At each end of a garden firewood rack a low cross rail ties the front post to the rear one, in the 560 mm between their faces and with its underside 25 mm above the ground. Measured each way from its middle, it takes the end plates of two floor rails on its inner side (7 mm holes at 74 and 121 mm, level), the end plates of two upright bars on its top (7 mm holes at 86.5 and 133.5 mm, with a 6 mm drain between them at 110 mm that must stay open), and two post brackets, also on top, with 7 mm holes at 205 and 260 mm. Each floor rail hands it 290 N, a push on the rack adds 70 N m at a bracket, it stands in the rain, and 40,000 are made a year.

Plates and brackets arrive on two faces at right angles, so a square tube suits: 25 mm, with a 1.5 mm wall, in S235. The floor rails bend it by 290 N x 182.5 mm = 53 N m. Even with the full 70 N m added, a section with a 7 mm hole through top and bottom works at about 160 MPa, below the 235 MPa yield.

Level and upright bolts cross inside the tube. The nearest pair is 12.5 mm apart (74 and 86.5 mm), which leaves 6.5 mm between M6 shanks.

Two 6 mm holes run right through from top to bottom at 110 mm each side of the middle, so water from the upright bars falls through the rail to the ground. The tube is sawn square to 560 mm, drilled in a jig through both walls and powder coated.

The part in CadQuery (millimetres):

```python
"""Lower end rail, along z from one end at z = 0: its middle is at z = 280 and its top faces +y."""

import cadquery as cq

TUBE, TUBE_R = 25, 2.5
WALL = 1.5  # bears a through bolt tightened to 3 N m
DEPTH = 585
BAR_Y, INNER_RAIL_Y = 110, DEPTH / 6
BOLT_HOLE = 7  # clearance for M6
PLATE_HOLES = (-23.5, 23.5)
DRAIN = 6  # lets the water from the upright bars through
RAIL_LEG_HOLES = (20, 75)
END_RAIL_L = DEPTH - TUBE
SIDES = (-1, 1)


def both_ways(places, middle=0):
    return sorted(middle + side * p for side in SIDES for p in places)


def pairs(centre, middle):
    """The holes for two end plates that lie each side of a rail's middle."""
    return both_ways([centre + h for h in PLATE_HOLES], middle)


def bracket_holes(length):
    return [(BOLT_HOLE, "Y", z) for h in RAIL_LEG_HOLES for z in (h, length - h)]


UPPER_RAIL_HOLES = bracket_holes(END_RAIL_L) + [(BOLT_HOLE, "Y", z) for z in pairs(BAR_Y, END_RAIL_L / 2)]
LOWER_RAIL_HOLES = (UPPER_RAIL_HOLES + [(BOLT_HOLE, "X", z) for z in pairs(INNER_RAIL_Y, END_RAIL_L / 2)]
                    + [(DRAIN, "Y", z) for z in both_ways([BAR_Y], END_RAIL_L / 2)])  # the end bars drain through the rail


def rounded_bar(size, radius, length):
    return cq.Workplane("XY").rect(size, size).extrude(length).edges("|Z").fillet(radius)


length = END_RAIL_L
holes = LOWER_RAIL_HOLES

tube = rounded_bar(TUBE, TUBE_R, length).cut(rounded_bar(TUBE - 2 * WALL, TUBE_R - WALL, length))
for d, axis, z in holes:
    plane = "YZ" if axis == "X" else "XZ"
    tube = tube.cut(cq.Workplane(plane, origin=(0, 0, z)).circle(d / 2).extrude(TUBE, both=True))

result = tube
```
